Needed: a soft bush that holds a 10 mm carbon rail in a moulded eye on a drone. The rail may be up to 0.05 mm under size.

From the centre of the eye:
- The eye has a hole of 12.6 mm through a 3 mm rib. On each side of the rib is a recess 15.4 mm across and 1.25 mm deep.
- Friction alone must hold the rail against at least 5 N along its axis, yet a firm hand must be able to slide it.
- Hard landings load the rail sideways with 40 N.
- A battery clip may run against the bush's face and should not hit the eye.
- The bush is pushed in by hand and must stay when the rail slides.
- It must not harden in sun or rain, at -10 to 45 °C.
- 60,000 a year.

Grip without a screw calls for squeezed rubber, and EPDM keeps its spring outdoors. It is pressed round two fluted pins, in a mould parted through the axis so that the outer groove comes free.

The groove matches the 3 mm rib, and 15 mm flanges keep the bush in place while the rail slides. An overall length of 6 mm lets each face stand 0.25 mm outside the eye, as a soft stop for the clip.

A plain tight bore would rub round the full 31 mm of the rail. Here six ribs, 1.3 mm wide, touch it over about 8 mm. They stand at 9.6 mm diameter, a squeeze of 0.2 mm each. Between them the bore is 10.3 mm and clears the rail. Ramps at both mouths lead the rail in.

Friction varies widely between dry and wet rubber, so the sliding force has to be tested.

The part in build123d (millimetres):

```python
"""Grommet."""

import math
from build123d import *

def tan(angle):
    return math.tan(math.radians(angle))


GROMMET_HOLE = 12.6
GROMMET_BORE = 9.6
GROMMET_D = 15
GROMMET_PANEL = 3
GROMMET_L = 6
GROMMET_FLUTES_D, GROMMET_RIBS, GROMMET_RIB_W = 10.3, 6, 1.3  # only the ribs grip the rail, so that a hand can slide it
RAIL_LEAD_IN = 0.7  # at both mouths of the bore


def grommet_bore():
    """Fluted, with a ramp to the ribs at each mouth."""
    r, end, land = GROMMET_BORE / 2, GROMMET_L / 2, GROMMET_L / 2 - RAIL_LEAD_IN / tan(30)
    with BuildPart() as bore:
        with BuildSketch(Plane.XZ):
            Polygon((0, -end), (r + RAIL_LEAD_IN, -end), (r, -land), (r, land), (r + RAIL_LEAD_IN, end), (0, end), align=None)
        revolve(axis=Axis.Z)
        with BuildSketch():
            Circle(GROMMET_FLUTES_D / 2)
            with PolarLocations(r, GROMMET_RIBS):
                Rectangle(r / 2, GROMMET_RIB_W, mode=Mode.SUBTRACT)
        extrude(amount=end, both=True)
    return bore.part


with BuildPart() as grommet:
    Cylinder(GROMMET_D / 2, GROMMET_L)
    fillet(grommet.edges().filter_by(GeomType.CIRCLE), 0.8)
    with BuildSketch():
        Circle(GROMMET_D)
        Circle(GROMMET_HOLE / 2, mode=Mode.SUBTRACT)
    extrude(amount=GROMMET_PANEL / 2, both=True, mode=Mode.SUBTRACT)
    add(grommet_bore(), mode=Mode.SUBTRACT)

result = grommet.part
```
